A robot practises polishing on a metal disc. The disc and three loose clamp pieces need a firm plate to stand on. All positions are in millimetres from the plate's centre.

- Four posts, 15.9 mm square, carry the plate at (±79, ±49). Each has an M5 thread in its top, 13 mm deep.
- The disc, 84 mm across, stands at (-20, 8) and is held by one M5 screw that reaches 8 mm below its underside.
- Clamp pieces, 34 x 18, stand at (-52, -42), (44, 22) and (58, -30). Their M5 screws reach 10.5 mm below them.
- Students change disc and clamps from above, without holding a nut.
- The post screws must not stand in the way of the clamps.
- 100 a year.

Changing parts from above means the plate itself has to carry the threads. It is 25.4 mm 6061-T6, so the 10.5 mm clamp screws engage over twice their diameter and end well inside. The four M5 threads go right through, which lets chips and polishing dust fall out.

The outline is 176 x 116 mm, 9 mm beyond each post's centre. The post holes are countersunk, so their heads lie flush beside the clamps. Screws of 35 mm pass the plate and still hold 9.6 mm in the posts.

The plate is milled: its top is faced flat for the disc, and outline and holes follow. It weighs about 1.4 kg, which the posts carry easily. Tumbling breaks the edges, and anodising protects the face from the rubbing of changed parts.

CAD program (CadQuery, mm):

```python
"""Polishing plate."""

import cadquery as cq

CLEAR = {3: 3.4, 4: 4.5, 5: 5.5, 6: 6.6, 8: 9, 10: 11}
SMALL_MODULE = (176, 116)
FIXTURE_T = 25.4
POST_SET = 9
DISC_AT, DISC_CLAMPS = (-20, 8), [(-52, -42), (44, 22), (58, -30)]


def countersunk(body, m, at):
    """Holes through the body for countersunk screws whose heads lie at the workplane."""
    head = 1.12 * m
    return body.pushPoints(at).cskHole(CLEAR[m], 2 * head, 90)


def post_places(size):
    x, y = size[0] / 2 - POST_SET, size[1] / 2 - POST_SET
    return [(-x, -y), (x, -y), (x, y), (-x, y)]


def module_top(size, *holes, t):
    top = (
        cq.Workplane("XY")
        .box(*size, t, centered=(True, True, False))
        .edges("|Z")
        .fillet(2)
        .faces(">Z")
        .workplane(origin=(0, 0, t))
    )
    top = countersunk(top, 5, post_places(size))
    for d, at in holes:
        top = top.pushPoints(at).hole(d)
    return top


result = module_top(SMALL_MODULE, (5, [DISC_AT, *DISC_CLAMPS]), t=FIXTURE_T)
```
